Six keys in a row work a garden robot's menu, and rain that gets under the lid must not pass them. The panel is 3 mm thick with six holes of 11.6 mm at a pitch of 16 mm; measured down from its underside, a circuit board lies at 7 mm, and the tactile switches on it, one under each hole, end at 2 mm. Between the screw bosses there is room for 21 x 106 mm, centred on the row. The board is screwed up against the panel, wet fingers press the keys, and 30,000 sets are needed a year.

One silicone mat does the work of six keys, their springs and a seal. It is 98 x 18 mm, and a wall 1.8 mm thick round its edge stands on the board. The wall is 7.4 mm high in a 7 mm gap and carries a 0.5 mm bead on top, so screwing up the board pinches it by 0.9 mm all round. No glue or frame is needed.

Inside the wall the mat is a 1 mm web, which bends as a key goes down. The keys are 11 mm across, with 0.3 mm of air round them in the panel, and stand 1.1 mm proud of it once the mat is pinched. Under each is a 4 mm pip, 0.2 mm long. Bead and wall are of one rubber and nearly one width, so the 0.5 mm bead gives only about 0.07 of the 0.9 mm, and holds the web 0.43 mm below the panel. A pip of 0.6 mm, which would end 0.4 mm above its switch if the bead were squeezed flat, would therefore touch it; the short one leaves 0.37 mm of air, so that the pinched mat doesn't press a switch by itself. The strip of web beside each key is narrow, and the force needed to press it has to be tested.

The mat is pressed in a mould that parts at its upper face.

The model, in CadQuery:

```python
"""Keypad. A silicone mat with a sealing bead, pinched between panel and board; each key's pip stands just over a tactile switch.
Drawn unpinched, with the web's upper face at the panel's underside, z = 197; z runs up, and the row of keys lies along y at x = -26."""

import math
import cadquery as cq

CASE_WALL = 3
PANEL_Z = 200
KEYS, KEY_X, KEY_PITCH, KEY_D, KEY_SWITCH_H, KEYPAD_SQUEEZE, KEYPAD_BEAD = 6, -26, 16, 11, 5, 0.4, 0.5
DISPLAY_Z = 190


def slope(degrees):
    return math.tan(math.radians(degrees))


def keypad_plan(inset=0.0):
    """The mat's rounded outline, moved inward by inset."""
    length = KEY_PITCH * KEYS + 2
    return cq.Sketch().rect(18 - 2 * inset, length - 2 * inset).vertices().fillet(3 - inset)


def prism(z0, z1, inset, draft):
    """The outline at z0, drawn to z1 and narrowing on the way by the draft."""
    end = keypad_plan(inset + abs(z1 - z0) * slope(draft))
    return (
        cq.Workplane("XY", origin=(KEY_X, 0, z0))
        .placeSketch(keypad_plan(inset), end.moved(cq.Location(cq.Vector(0, 0, z1 - z0))))
        .loft(ruled=True)
    )


def peg(d, z0, z1, centre, draft):
    """A boss, d across at z0 and narrowing toward z1."""
    height = abs(z1 - z0)
    cone = cq.Solid.makeCone(
        d / 2,
        d / 2 - height * slope(draft),
        height,
        cq.Vector(centre[0], centre[1], z0),
        cq.Vector(0, 0, math.copysign(1, z1 - z0)),
    )
    return cq.Workplane(obj=cone)


def frame(z0, z1, outer, inner, draft):
    """A wall between two insets of the outline, thinning from z0 to z1."""
    return prism(z0, z1, outer, draft).cut(prism(z0, z1, inner, -draft))


def key_places():
    return [(KEY_X, KEY_PITCH * (k - (KEYS - 1) / 2)) for k in range(KEYS)]


under = PANEL_Z - CASE_WALL
keypad = (
    prism(under, DISPLAY_Z - KEYPAD_SQUEEZE, 0, 1)
    .cut(prism(DISPLAY_Z - KEYPAD_SQUEEZE, under - 1, 1.8, 1))
    .union(frame(under, under + KEYPAD_BEAD, 0.2, 1.8, 20))
)
for at in key_places():
    # pinching lowers the web by 0.43, which leaves 0.37 of the 0.8 between pip and switch
    keypad = keypad.union(peg(KEY_D, under, PANEL_Z + 1.5, at, 2)).union(
        peg(4, under - 1, DISPLAY_Z + KEY_SWITCH_H + 0.8, at, 5)
    )

result = keypad
```
